The housing carries motor, wiring and guard of a cabinet fan and forms its duct. Datum: fan axis, rear face z 0, inlet face z 104.5; mm.

- Impeller: vanes 245 across, z 70 to 91; tip gap 1.5 to 3; hub 98 across, z 68.5 to 97.5.
- Motor: 92 across, seat at z 40; four M4 on a 58 circle at 45°; lead bush 12.
- Inlet face: M4 threads at (±105, ±105); airway 260.
- Guard: M4 threads at (±105, ±105), on posts ending at z −7.5.
- Terminal chamber, behind the motor, 94 inside: M4 at z 30 for terminals (±19, −31), capacitor (22, 32) and earth (−31, −6); M4 at z 13.5 for the cover (±44, 0).

It must pass a 292 square hole. Motor and impeller hang on the seat, with 52 W of loss. A 50 N push on the guard also lands here. Everything must share one earth. 10,000 a year.

Heat, earth and a stiff motor seat all ask for metal, and 10,000 a year pays for a die. It is pressure die cast in A380 and powder coated, with threads and contact seats masked.

The duct has 3 mm walls between two flanges 284 mm square. Two slides form its outside. The bore has 1° of draft and opens from 248 mm toward the inlet, so the tip gap is 2.4 to 2.8 mm along the vanes. Both ends are flared.

Four struts, 4.5 mm wide and 16 mm deep, carry a cup 100 mm across. Its 3 mm floor is the motor's seat on one side and the terminal chamber's on the other, so the wiring takes no airway.

The inlet flange is only 3 mm thick, too little for an M4 thread. Gussets behind it add the depth and run along the slides' travel. All 14 threads start from cored holes.

The part in build123d (millimetres):

```python
"""Fan housing."""

from math import radians, tan
from build123d import *

draft = 1
front = 320
fan_l, flange, inlet_flange_t, outlet_flange_t, inlet_corner, outlet_corner = 104.5, 284, 3, 4.2, 3, 5
duct_r, cast_wall, flare_r, inlet_r = 127, 3, 14, 6
throat_z = outlet_flange_t + flare_r
cup_r, rim_z, floor_z, seat_z = 50, 13.5, 37, 40  # terminal cup and motor seat
struts, strut_w, strut_h, root_r = 4, 4.5, 16, 0.6
fix_pitch, gusset_w, gusset_h, post_h = 210, 10, 7.5, 7.5
boss_d, core_d, clear_m4 = 8.5, 3, 4.5
tap_d, tap_l, drill_l = 3.3, 7.5, 9  # blind M4
motor_pcd = 58
lead_d = 12
mount_z = 30
terminal_y = -31
terminal_ear = 19
terminal_fix = [(-terminal_ear, terminal_y), (terminal_ear, terminal_y)]
capacitor_fix, earth_fix, cover_fix = (22, 32), (-31, -6), [(-44, 0), (44, 0)]
UP = (Align.CENTER, Align.CENTER, Align.MIN)


def slope(angle):
    return tan(radians(angle))


def corners(pitch):
    return [(sx * pitch / 2, sy * pitch / 2) for sx in (-1, 1) for sy in (-1, 1)]


def motor_fix():
    return PolarLocations(motor_pcd / 2, 4, 45)


def facing(z0, z1):
    """The plane at z0 that looks toward z1."""
    return Plane((0, 0, z0), x_dir=(1, 0, 0), z_dir=(0, 0, z1 - z0))


def plate(size, clip, z0, z1):
    """A square with clipped corners, drafted from z0 toward z1."""
    with BuildPart() as p:
        with BuildSketch(facing(z0, z1)) as s:
            Rectangle(size, size)
            chamfer(s.vertices(), clip)
        extrude(amount=abs(z1 - z0), taper=draft)
    return p.part


def peg(d, z0, z1, taper=2):
    """A round boss or core, d across at z0 and drafted toward z1."""
    with BuildPart() as p:
        with Locations(facing(z0, z1)):
            Cone(d / 2, d / 2 - abs(z1 - z0) * slope(taper), abs(z1 - z0), align=UP)
    return p.part


def duct_outside(grow=0):
    """The ring-shaped room round the duct, between the flanges, whose inner faces are drafted."""
    low, top, r0 = outlet_flange_t - grow, fan_l - inlet_flange_t + grow, duct_r - grow
    r1 = r0 + (top - inlet_r - throat_z) * slope(draft)
    widen = (front - r1) * slope(0.8)
    with BuildPart() as p:
        with BuildSketch(Plane.XZ):
            with BuildLine():
                flare = RadiusArc((r0 + flare_r, low), (r0, low + flare_r), flare_r)
                inlet = RadiusArc((r1, top - inlet_r), (r1 + inlet_r, top), inlet_r)
                Line(flare @ 1, inlet @ 0)
                Polyline(inlet @ 1, (front, top + widen), (front, low - widen), flare @ 0)
            make_face()
        revolve(axis=Axis.Z)
    return p.part


def cover_boss_core():
    return peg(5, seat_z, mount_z - 2)


def gusset_cores():
    """Pins in the inlet flange: a lead for each tapped hole, and a pocket that thins the gusset beside it."""
    with BuildPart() as p:
        with BuildSketch(facing(fan_l, 0)):
            with Locations(corners(fix_pitch)):
                Circle(core_d / 2)
            with GridLocations(fix_pitch - 28, fix_pitch, 2, 2):
                SlotOverall(16, 4)
        extrude(amount=4.5, taper=4)
    return p.part


def make_casting():
    """The fan housing as it leaves the die."""
    bore, mouth_z = duct_r - cast_wall, fan_l - inlet_flange_t - inlet_r
    with BuildPart() as p:
        # Duct between two flanges
        add(plate(flange + 0.5, outlet_corner, throat_z, 0))
        add(plate(flange + 0.5, inlet_corner, fan_l - throat_z, fan_l))
        add(peg(2 * (duct_r + inlet_r), throat_z, fan_l - throat_z, draft))
        add(duct_outside(), mode=Mode.SUBTRACT)
        # Gussets behind the inlet flange take the threads of the fan's screws; they run along the slides
        with BuildPart():
            with BuildSketch(Plane.YZ.offset(fix_pitch / 2 - 40)):
                with Locations((0, fan_l - (gusset_h + 1) / 2)), GridLocations(fix_pitch, 0, 2, 1):
                    Rectangle(gusset_w, gusset_h - 1)
            extrude(amount=45, taper=draft)
            mirror(about=Plane.YZ)
        with BuildSketch(Plane.XZ):
            with BuildLine():
                r = bore + (mouth_z - throat_z) * slope(draft)
                outlet = TangentArc((bore, throat_z), (bore + flare_r, 0), tangent=(slope(draft), -1))
                inlet = TangentArc((r, mouth_z), (r + inlet_r + 1, fan_l), tangent=(slope(draft), 1))
                Line(outlet @ 0, inlet @ 0)
                Polyline(inlet @ 1, (0, fan_l), (0, 0), outlet @ 1)
            make_face()
        revolve(axis=Axis.Z, mode=Mode.SUBTRACT)
        # Struts carry the terminal cup, whose floor is the motor's seat
        with BuildSketch(Plane.XY.offset(throat_z)):
            with PolarLocations((cup_r + bore) / 2, struts, 45):
                Rectangle(bore - cup_r + 4, strut_w)
        extrude(amount=strut_h, taper=2.5)
        add([peg(2 * cup_r, throat_z, z, 1.5) for z in (seat_z, rim_z)])
        add(peg(2 * (cup_r - cast_wall), rim_z, floor_z), mode=Mode.SUBTRACT)
        # Bosses, cored for tapping
        for places, z0, z1 in ((terminal_fix + [capacitor_fix, earth_fix], floor_z, mount_z), (cover_fix, floor_z, rim_z), (corners(fix_pitch), 0, -post_h)):
            with Locations(places):
                add(peg(boss_d + 2 * (z0 - z1) * slope(1.5), z0, z1, 1.5))
                add(peg(core_d, z1, z1 + tap_l), mode=Mode.SUBTRACT)
        with Locations(cover_fix):
            add(cover_boss_core(), mode=Mode.SUBTRACT)
        add(gusset_cores(), mode=Mode.SUBTRACT)
        fillet(p.edges().filter_by_position(Axis.Z, floor_z - 0.01, floor_z + 0.01), root_r)
        # Holes for the motor's leads and screws
        with Locations((0, 0, seat_z)):
            Hole(lead_d / 2 + 0.25, seat_z - floor_z)
            with motor_fix():
                Hole(clear_m4 / 2, seat_z - floor_z)
    return p.part


def tapped_holes():
    """Mouths of the M4 holes: through from the inlet, through the cup's floor, and blind."""
    return ([(x, y, fan_l) for x, y in corners(fix_pitch)], [(x, y, mount_z) for x, y in terminal_fix + [capacitor_fix, earth_fix]],
            [(x, y, rim_z) for x, y in cover_fix] + [(x, y, -post_h) for x, y in corners(fix_pitch)])


inlet, cup, blind = tapped_holes()
with BuildPart() as p:
    add(make_casting())
    with Locations(inlet + cup):
        Hole(2, seat_z - mount_z)
    with Locations(blind):
        Cylinder(2, tap_l, align=UP, mode=Mode.SUBTRACT)
        Cylinder(tap_d / 2, drill_l, align=UP, mode=Mode.SUBTRACT)
        with Locations((0, 0, drill_l)):
            Cone(tap_d / 2, 0, 0.3 * tap_d, align=UP, mode=Mode.SUBTRACT)

result = p.part
```
